Four of these hang a drone's level battery tray on its four landing legs, which are 15.9 mm tubes leaning 21.5° from upright, feet outward. Taking as datum the point where a leg's axis meets the plane of the tray's top face, the tray has two 4.5 mm holes, 26 and 36 mm inboard and in line with the leg, and the battery's socket begins 53 mm inboard above the tray. With cargo and full thrust the tray pulls down with about 130 N at a rear leg; the tubes may not be drilled here, the height must be adjustable at assembly, and the yearly need is 200.

An undrilled tube and an adjustable height call for a split clamp. At a friction of 0.15, 130 N asks for about 870 N of squeeze, which one M4 screw gives easily.

The block is milled from 6061-T6, 22 mm wide. It is bored 16 mm while solid, profiled from the side, and slit 1.2 mm last, so the bore stays round. The slit opens outboard, where the pinch screw sits 13.5 mm from the leg's axis and a driver can reach it. Half of the screw's hole is threaded, so there is no nut.

The bore grips about 22 mm of leg. The tray hangs on average 31 mm inboard, and this length resists the 4 N m that results.

The underside is cut 21.5° off square to the bore, so it lies flat on the tray. From there a shelf 12 mm thick reaches 42 mm inboard, 11 mm short of the battery's socket. It takes two M4 threads, 8 mm deep, from below.

The part in FreeCAD (millimetres):

```python
"""Tray clamp. z runs up the leg; the origin lies in the tray's top face."""

import math
import FreeCAD as App
import Part
from FreeCAD import Vector

CLEAR = {2.2: 2.6, 2.5: 2.9, 3: 3.4, 4: 4.5}  # clearance holes
LEAD = 0.5  # lead-in chamfers
LEG_LEAN = 21.5
LEG_SEAT = 16
SIN, COS = math.sin(math.radians(LEG_LEAN)), math.cos(math.radians(LEG_LEAN))
SOCKET_W = 22
SAW_W = 1.2
CLAMP_LOW, CLAMP_HIGH, CLAMP_EAR, CLAMP_SHELF, CLAMP_SCREWS, CLAMP_TAP = -2, 22, 19, -42, (-36, -26), 8


def level(u, v=0):
    """In a leg's frame: x and z of the point that lies u outboard and v higher."""
    return (u * COS + v * SIN, v * COS - u * SIN)


CLAMP_PINCH = (13.5, (CLAMP_LOW + CLAMP_HIGH) / 2)

r = SOCKET_W / 2
points = [level(CLAMP_SHELF), level(CLAMP_SHELF, 12), (-r - 5, CLAMP_HIGH), (CLAMP_EAR, CLAMP_HIGH), (CLAMP_EAR, CLAMP_LOW), level(-CLAMP_LOW / SIN)]
profile = Part.makePolygon([Vector(x, -r, z) for x, z in points + points[:1]])
clamp = Part.Face(profile).extrude(Vector(0, SOCKET_W, 0))

# Round the two corners of the ear
corners = [e for e in clamp.Edges if abs(e.CenterOfMass.x - CLAMP_EAR) < 1e-3 and abs(e.CenterOfMass.y) < 1e-3]
clamp = clamp.makeFillet(5, corners)

# Leg seat with its lead-in
top = Vector(0, 0, CLAMP_HIGH)
down = Vector(0, 0, -1)
clamp = clamp.cut(Part.makeCylinder(LEG_SEAT / 2, 40, top, down))
clamp = clamp.cut(Part.makeCone(LEG_SEAT / 2 + LEAD, 0, LEG_SEAT / 2 + LEAD, top, down))

# Saw cut
clamp = clamp.cut(Part.makeBox(CLAMP_EAR, SAW_W, 40, Vector(0, -SAW_W / 2, CLAMP_HIGH - 40)))

# Pinch screw: clearance on the +y side, tapped on the other
pinch = Vector(CLAMP_PINCH[0], r, CLAMP_PINCH[1])
clamp = clamp.cut(Part.makeCylinder(4 / 2, SOCKET_W, pinch, Vector(0, -1, 0)))
clamp = clamp.cut(Part.makeCylinder(CLEAR[4] / 2, r, pinch, Vector(0, -1, 0)))

# Tapped holes, square to the sloping underside
for u in CLAMP_SCREWS:
    x, z = level(u)
    clamp = clamp.cut(Part.makeCylinder(4 / 2, CLAMP_TAP, Vector(x, 0, z), Vector(SIN, 0, COS)))

result = clamp
Part.show(result)
```
